Inside the bow of an underwater vehicle's dry hull, a tilting camera has to be carried on the hull's end flange. This part joins the two. The datum is the hull's axis, x across and y up.

- Flange: inner face with four M3 threads on a 93 mm circle, at 45° to the vertical; bore 86 mm.
- Hull bore around the part: 105 mm.
- Camera bracket: two M3 screws from behind, at x = −20 mm, y = ±21.5 mm. The camera should be adjustable sideways.
- The same part should also take a fixed board camera on four M2 screws, 28 mm apart across and 27 mm up.
- Camera and servo leads pass through with their small plugs.
- Load: under 0.1 kg, plus knocks in transport.

100 a year.

The load is small and all the fixings lie in one plane, so a flat laser-cut blank does it. I use 2 mm 5052, left bright because it stays dry.

The outside is 100 mm, 2.5 mm clear of the hull's bore and enough to leave 1.8 mm of metal outside the flange screws. The middle is opened to 84 mm. Two rails, 9.2 mm wide, lie at the bracket's screw heights. Each has a slot 68 mm long and 3.2 mm wide, so the bracket slides sideways before it is tightened, with 3 mm of metal above and below the screw.

Four small lugs on the rails hold the M2 holes for a fixed camera. A bar with two narrow slots crosses the centre. Between bar and rails the gaps are 13.7 mm high, except at the lugs, and the leads go through there.

The part in CadQuery (millimetres):

```python
"""Camera plate."""

import math
import cadquery as cq

M2_CLEAR = 2.4
M3_CLEAR = 3.4
INNER_PCD = 93
CAMERA_PLATE_D, CAMERA_PLATE_T, CAMERA_WINDOW_D, RAIL_Z, RAIL_W, RAIL_SLOT = 100, 2, 84, 21.5, 9.2, 3.2


def polar(radius, angle):
    return radius * math.cos(math.radians(angle)), radius * math.sin(math.radians(angle))


def circle_of(pcd, count, first=0):
    return [polar(pcd / 2, first + 360 / count * k) for k in range(count)]


INNER_BOLTS = circle_of(INNER_PCD, 4, 45)


def camera_plate():
    """A ring with two slotted rails and a middle bar; x as in the vehicle, y up."""
    rails = [(0, -RAIL_Z), (0, RAIL_Z)]
    return (
        cq.Workplane("XY")
        .circle(CAMERA_PLATE_D / 2)
        .circle(CAMERA_WINDOW_D / 2)
        .extrude(-CAMERA_PLATE_T)
        # the bars end inside the ring
        .pushPoints(rails)
        .rect(CAMERA_WINDOW_D, RAIL_W)
        .extrude(-CAMERA_PLATE_T)
        .pushPoints([(0, 0)])
        .rect(CAMERA_WINDOW_D + 6, 6.4)
        .extrude(-CAMERA_PLATE_T)
        # lugs for a fixed camera
        .rarray(28, 34, 2, 2)
        .slot2D(13.8, 6.8, 90)
        .extrude(-CAMERA_PLATE_T)
        .pushPoints(rails)
        .slot2D(68, RAIL_SLOT)
        .cutBlind(-CAMERA_PLATE_T)
        .pushPoints([(-26, 0), (26, 0)])
        .slot2D(24, 2.2)
        .cutBlind(-CAMERA_PLATE_T)
        .rarray(28, 27, 2, 2)
        .circle(M2_CLEAR / 2)
        .cutBlind(-CAMERA_PLATE_T)
        .pushPoints(INNER_BOLTS)
        .circle(M3_CLEAR / 2)
        .cutBlind(-CAMERA_PLATE_T)
    )


result = camera_plate()
```
